The left palm of a humanoid robot's hand, 100 a year for indoor use, holds five servos and their controller and passes a 3 kg load from the fingers to the wrist, centred 78 mm below the wrist's bracket. With Z up from the fingers to the wrist's centre, X toward the thumb and the palm facing −Y, the wrist's bracket meets it at Z −52 with screws at (±17, ±7) and a cable slot of 18 by 10 mm in the middle, four finger axes lie along X at Z −150, X ±9 and ±27, and the thumb swings about a line along Z at X 40, Y −7, centred at Z −77. Each servo is 11 mm wide along its axis and 12 thick, reaches 24 back from it and is held by an M1.6 screw 14 back; the controller is 35 by 47 by 7 mm, with two screws at X −6.5, Z −86 and −109, a soft pad 41 by 58 mm closes the palm, and the wrist's cover, 73 by 47 mm inside, comes down to Z −62.

Five pockets in two directions, cable ways between them and a rounded outside make a shape that would need many cores in a mould. At 100 a year it is sintered from PA12 in one piece and painted.

Each pocket is 0.15 mm wider than its servo on every side. With the fingers 18 mm apart, 6.7 mm of nylon stands between neighbours. The thumb's servo points inward from the edge, and a cut-away beside it lets the thumb swing. If the cut-away started at X 31.5 throughout, the pocket's wall on the palm side would thin to under 1 mm over its last 2 mm and to nothing at the mouth, too thin to sinter soundly. Wherever Y is below −13 it therefore starts at X 29, which leaves an edge at least 1 mm thick.

The controller lies in a recess open to the palm, and the pad drops into a wider, shallower one over it. Taking out the pad therefore gives access to the electronics. Inside, a slot joins the finger pockets to the recess for the leads.

Held flat, 3 kg at 78 mm from the bracket is 2.3 N·m. Over screws 14 mm apart that is 82 N on each of two, which tapping screws in 9 mm deep holes can bear.

The part in build123d (millimetres):

```python
"""Left palm."""

import math
from functools import cache
from typing import NamedTuple
from build123d import *

DRAFT = 1  # degrees, on the bosses, ribs and edges of mouldings
CLEARANCE = {1.6: 1.8, 2: 2.4, 2.5: 2.9, 3: 3.4, 4: 4.5, 5: 5.5, 6: 6.6, 8: 9}
HEAD = {1.6: 3, 2: 3.8, 2.5: 4.5, 3: 5.5, 4: 7, 5: 8.5, 6: 10, 8: 13}
TAPPING_PILOT = 2.2
CUT = Mode.SUBTRACT
FAR = 600  # beyond any piece


def polar(radius, angle, centre=(0, 0)):
    return centre[0] + radius * math.cos(math.radians(angle)), centre[1] + radius * math.sin(math.radians(angle))


def rise(run, angle=DRAFT):
    return run * math.tan(math.radians(angle))


def belt(*wheels):
    """The outline that a belt takes round circles (u, v, radius), anticlockwise. A negative radius is an inside corner, none a sharp one."""
    wheels = [(*w, 0)[:3] for w in wheels]
    runs = []
    for (u0, v0, r0), (u1, v1, r1) in zip(wheels, wheels[1:] + wheels[:1]):
        out = math.degrees(math.atan2(v1 - v0, u1 - u0) - math.acos((r0 - r1) / math.hypot(u1 - u0, v1 - v0)))
        runs.append((polar(r0, out, (u0, v0)), polar(r1, out, (u1, v1)), out))
    edges = []
    for (u, v, r), (_, arrive, before), (leave, end, after) in zip(wheels, runs[-1:] + runs, runs):
        wrap = (after - before) % 360 if r > 0 else -((before - after) % 360)
        if r and 0.01 < abs(wrap) < 359.99:
            edges.append(Edge.make_three_point_arc(arrive, polar(r, before + wrap / 2, (u, v)), leave))
        edges.append(Edge.make_line(leave, end))
    return Face(Wire(edges))


def outline(*corners):
    """A polygon through corners (u, v, radius), anticlockwise, each rounded to its radius."""
    wheels = []
    for before, corner, after in zip(corners[-1:] + corners, corners, corners[1:] + corners[:1]):
        here, radius = Vector(corner[:2]), (*corner, 0)[2]
        a, b = (Vector(before[:2]) - here).normalized(), (Vector(after[:2]) - here).normalized()
        centre = here + (a + b).normalized() * (radius / math.sin(math.radians(a.get_angle(b)) / 2))
        wheels.append((centre.X, centre.Y, math.copysign(radius, b.cross(a).Z)))
    return belt(*wheels)


def rect(u0, u1, v0, v1, radius=0):
    return outline((u0, v0, radius), (u1, v0, radius), (u1, v1, radius), (u0, v1, radius))


def disc(radius, u=0, v=0):
    return Face(Wire.make_circle(radius, Plane((u, v, 0))))


def slot(u0, v0, u1, v1, radius):
    return belt((u0, v0, radius), (u1, v1, radius))


def pad(plane, low, high, *faces, mode=Mode.ADD):
    """Extrudes sketches on a plane from one level to another."""
    extrude([plane.offset(low) * face for face in faces], amount=high - low, dir=plane.z_dir, mode=mode)


def along_y(y0, y1, *faces, mode=Mode.ADD):
    """Sketches in (x, z)."""
    pad(Plane.XZ, -y1, -y0, *faces, mode=mode)


def along_z(z0, z1, *faces, mode=Mode.ADD):
    """Sketches in (x, y)."""
    pad(Plane.XY, z0, z1, *faces, mode=mode)


def spot(point, normal):
    """A place on a face, with the way out of it."""
    return Plane(origin=point, z_dir=normal)


def spots(plane, points, level=0):
    return [Plane(origin=plane.from_local_coords((u, v, level)), x_dir=plane.x_dir, z_dir=plane.z_dir) for u, v in points]


def pegs(places, diameter, low, high):
    return [Solid.make_cylinder(diameter / 2, high - low, place.offset(low)) for place in places]


def drill(places, diameter, depth, above=0):
    """Holes from above each place to a depth below it."""
    add(pegs(places, diameter, -depth, above), mode=CUT)


def section(z, x0, x1, y0, y1, fullness, lean, draft=(0, 0, 0)):
    """An outline across Z. Fullness 2 is an ellipse and 6 nearly square; lean raises its front."""
    points, halves, (pull, parting, angle) = [], ((x1 - x0) / 2, (y1 - y0) / 2), draft
    for k in range(24):
        way = polar(1, 195 + 15 * k)
        r = sum(abs(w) ** fullness for w in way) ** (-1 / fullness)
        at = [low + half * (1 + r * w) for low, half, w in zip((x0, y0), halves, way)]
        run = at[pull] - parting
        at[1 - pull] -= r * way[1 - pull] * rise(run, angle) / (1 + (2 * run / halves[pull]) ** 2)  # the draft fades where the sides turn in
        points.append(Vector(*at, z + lean * at[0]))
    return Wire(Edge.make_spline(points, periodic=True, parameters=list(range(25))))


def closing(row, depth, kind):
    """Rows that round an end off over a depth: as a "dome", a "barrel" about Y, or "flat", with or without an "edge" radius."""
    if kind == "flat":
        return [row]
    z, x0, x1, y0, y1, *rest = row
    rows = []
    for f in (0.15, 0.35, 0.55, 0.72, 0.86, 0.96, 1):
        dx = (1 - f) * (abs(depth) if kind == "edge" else (x1 - x0) / 2)
        dy = dx if kind == "edge" else (y1 - y0) / 2 * (1 - f if kind == "dome" else 0.55 * (1 - f) ** 1.5)
        rows.append((z + depth * (1 - math.sqrt(1 - f * f)), x0 + dx, x1 - dx, y0 + dy, y1 - dy, *rest))
    return rows


def graded(rows, count):
    """Rows at steps that shorten toward the ends, on curves that pass through the given ones and never overshoot them."""
    steps = [math.hypot(b[0] - a[0], max(abs(v - u) for u, v in zip(a[1:5], b[1:5]))) for a, b in zip(rows, rows[1:])]
    rates = [[(v - u) / h for u, v in zip(a, b)] for a, b, h in zip(rows, rows[1:], steps)]
    slopes = [rates[0], *([2 * p * q / (p + q) if p * q > 0 else 0 for p, q in zip(a, b)] for a, b in zip(rates, rates[1:])), rates[-1]]
    out = []
    for i in range(count):
        f = i / (count - 1)
        s, k = (f - 0.11 * math.sin(2 * math.pi * f)) * sum(steps), 0
        while k < len(steps) - 1 and s > steps[k]:
            s, k = s - steps[k], k + 1
        t, h = s / steps[k], steps[k]
        out.append([(1 - t) ** 2 * ((1 + 2 * t) * a + t * h * p) + t * t * ((3 - 2 * t) * b + (t - 1) * h * q) for a, b, p, q in zip(rows[k], rows[k + 1], slopes[k], slopes[k + 1])])
    return out


class Skin(NamedTuple):
    """A smooth body along Z through rows (z, lowest x, highest x, half width in y or (lowest y, highest y), fullness, lean), from the bottom up."""

    rows: tuple
    bottom: tuple = None  # (depth, kind) closes that end; None leaves it open
    top: tuple = None
    sections: int = 14
    draft: tuple = (0, 0, 0)

    def drafted(self, pull, parting=0, angle=1.2):
        """With its sides leaning in from a mould's parting plane, toward a pull along X or Y."""
        return self._replace(draft=(round(abs(pull.Y)), parting, angle * (pull.X + pull.Y)))


@cache
def body(skin, wall=0):
    """The solid of a skin; with a wall, the room inside it, which runs past an open end."""
    rows = [(z, x0, x1, *(y if isinstance(y, tuple) else (-y, y)), n, (*lean, 0)[0]) for z, x0, x1, y, n, *lean in skin.rows]
    near = [(rows[max(k - 1, 0)], rows[min(k + 1, len(rows) - 1)]) for k in range(len(rows))]
    rows = [(r[0], *(r[i] + wall * math.hypot(1, (b[i] - a[i]) / (b[0] - a[0])) * (1 if i % 2 else -1) for i in range(1, 5)), *r[5:]) for r, (a, b) in zip(rows, near)]
    for way, end in ((1, skin.bottom), (-1, skin.top)):
        first, *rest = rows[::way]
        first = (first[0] + way * (wall * (1.6 if end[1] == "edge" else 1) if end else -0.5 * (wall > 0)), *first[1:])
        rows = ((closing(first, way * (end[0] - wall), end[1]) if end else [first]) + rest)[::way]
    return Solid.make_loft([section(*row, skin.draft) for row in graded(rows, skin.sections)])


X, Y, Z = Vector(1, 0, 0), Vector(0, 1, 0), Vector(0, 0, 1)
HAND_BASE = (-52, -46)
PALM_SCREWS = [spot((x, y, HAND_BASE[0]), -Z) for x in (-17, 17) for y in (-7, 7)]
BOND = 0.15  # play round a servo in its pocket


def grown(face, by):
    return Face(face.outer_wire().offset_2d(by))


SERVO = (11, 12, 24)
SERVO_SCREW, SERVO_SCREW_AT, SERVO_GRIP = (1.6, 4), 14, 1.3
FINGER_ROUND = 7.5
FINGER_X = {"index": 27, "middle": 9, "ring": -9, "little": -27}
KNUCKLE_Z = -150
ROOT_GAP = FINGER_ROUND + 1  # from a joint's axis to the links on either side
THUMB = (40, -7, -77)  # swing axis of the left thumb
PALM_SKIN = Skin(((KNUCKLE_Z + ROOT_GAP, -38, 38, (-11, 13), 4), (-120, -39, 39, (-15, 22), 3.4), (-90, -38, 38, (-18, 24), 3.2), (-66, -35, 35, (-19, 22), 3), (HAND_BASE[0], -32, 32, 17, 3)), sections=8)
PALM_WINDOW = rect(-27, 14, -122, -64, 8)
HAND_BOARD = (-24, 11, -117, -70)
HAND_BOARD_SCREWS = [spot((sum(HAND_BOARD[:2]) / 2, 8, z), -Y) for z in (-86, -109)]
PALM_PAD_Y = -11


def servo_screw(plane, way=1):
    """On the wall of a servo's pocket."""
    return spots(Plane(plane.origin, x_dir=plane.z_dir, z_dir=plane.y_dir * way), [(SERVO_SCREW_AT, 0)], SERVO[1] / 2 + BOND)[0]


def servo_pocket(plane, lead=False):
    """The seat of a servo whose axis is the plane's X, the hole for its screw and, in the palm, the way for its lead."""
    wide, thick, reach = SERVO
    pad(plane, 0, reach, rect(-wide / 2 - BOND, wide / 2 + BOND, -thick / 2 - BOND, thick / 2 + BOND), mode=CUT)
    if lead:
        pad(plane, reach, reach + 15, disc(2.5), mode=CUT)
    drill([servo_screw(plane)], CLEARANCE[SERVO_SCREW[0]], 0, SERVO_GRIP)
    add(pegs([servo_screw(plane)], HEAD[SERVO_SCREW[0]] + 0.6, SERVO_GRIP, 40), mode=CUT)


@cache
def make_left_palm():
    with BuildPart() as part:
        add(body(PALM_SKIN))
        along_y(-FAR, 8, grown(PALM_WINDOW, -2), mode=CUT)  # room for the hand's board
        along_y(-FAR, PALM_PAD_Y, PALM_WINDOW, mode=CUT)
        along_z(-70, 0, slot(-4, 0, 4, 0, 5), mode=CUT)
        for x in FINGER_X.values():
            servo_pocket(Plane((x, 0, KNUCKLE_Z)), lead=True)
        along_z(-126, -116, slot(-27, 0, 27, 0, 3), mode=CUT)
        along_z(THUMB[2] - 18, THUMB[2] + 15, rect(THUMB[0] - ROOT_GAP, FAR, -FAR, THUMB[1] + 10), mode=CUT)
        along_z(THUMB[2] - 18, THUMB[2] + 15, rect(THUMB[0] - ROOT_GAP - 2.5, FAR, -FAR, THUMB[1] - SERVO[1] / 2), mode=CUT)  # ends the pocket's wall before it thins to nothing
        servo_pocket(Plane(THUMB, x_dir=Z, z_dir=-X), lead=True)
        drill(PALM_SCREWS, TAPPING_PILOT, 0, 9)
        drill(HAND_BOARD_SCREWS, TAPPING_PILOT, 8)
    return part.part


result = make_left_palm()
```
